Framing the camera at the front of a small toy aircraft, this ring centres the lens in the body and must keep stray light out of a 640 x 480 picture. Measured from the front of the camera's barrel, which is 4.5 mm across and has a nose 1.3 mm across and 0.7 mm long, the body's round wall (19.7 mm outer radius, 0.95 mm thick) has its outside 0.9 mm ahead, with a 7.95 mm hole split across its middle by the seam of two shells, while a fixed cradle stands 1.7 mm behind and the camera's 6 mm square case 3.4 mm behind. A folded motor pod stops 1.16 mm ahead; 100,000 a year.

Two shells that close round the hole can trap the ring, so it needs no fastener of its own. A flange 9.4 mm across and 0.9 mm thick sits behind the wall and against the cradle, while the 7.8 mm front passes through the hole with 0.15 mm to spare.

It is moulded in black ABS, which lets no light through beside the lens. It is a plain turned shape that parts at the front of the flange, so the gate mark is on an edge that the wall hides.

The barrel enters a 4.6 mm bore with a flared mouth and stops on a shoulder, which sets the depth of the lens. The nose stands in a 1.4 mm opening that widens to 2.2 mm at the face, so that the rim stays out of the picture. The face stands 1.1 mm ahead of the barrel and falls away toward its edge, to clear the folded pod.

The part in OpenSCAD (millimetres):

```openscad
// Lens bezel.

$fn = 96;

BEZEL_D = 7.8;
BEZEL_FLANGE = 9.4;
BEZEL_Y = [-19.9, -18.0, -17.1];
LENS_D = 4.5;
CAMERA_Y = [-18.8, -15.4, -13.2];

// Centre of the circle through three points.
function arc_centre(a, b, c) =
    let (u = b - a, v = c - a, d = 2 * (u.x * v.y - u.y * v.x))
    a + [v.y * (u * u) - u.y * (v * v), u.x * (v * v) - v.x * (u * u)] / d;

// Points of a shallow, upward-curving arc from a through b to c, without a itself.
function arc(a, b, c, n = 16) =
    let (
        m = arc_centre(a, b, c),
        r = norm(a - m),
        from = atan2(a.y - m.y, a.x - m.x),
        to = atan2(c.y - m.y, c.x - m.x)
    )
    [for (i = [1 : n])
        let (t = from + (to - from) * i / n)
        i == n ? c : m + r * [cos(t), sin(t)]];

// About z, its face at z = 0 and the camera above.
module bezel() {
    neck = BEZEL_Y[1] - BEZEL_Y[0];
    back = BEZEL_Y[2] - BEZEL_Y[0];
    seat = CAMERA_Y[0] - BEZEL_Y[0];

    rotate_extrude()
        polygon(concat(
            [[0.7, 0.3], [1.1, 0]],
            arc([1.1, 0], [2.5, 0.1], [BEZEL_D / 2, 0.35]),
            [
                [BEZEL_D / 2, neck],
                [BEZEL_FLANGE / 2, neck],
                [BEZEL_FLANGE / 2, back],
                [LENS_D / 2 + 0.3, back],
                [LENS_D / 2 + 0.05, back - 0.3],
                [LENS_D / 2 + 0.05, seat],
                [0.7, seat]
            ]
        ));
}

bezel();
```
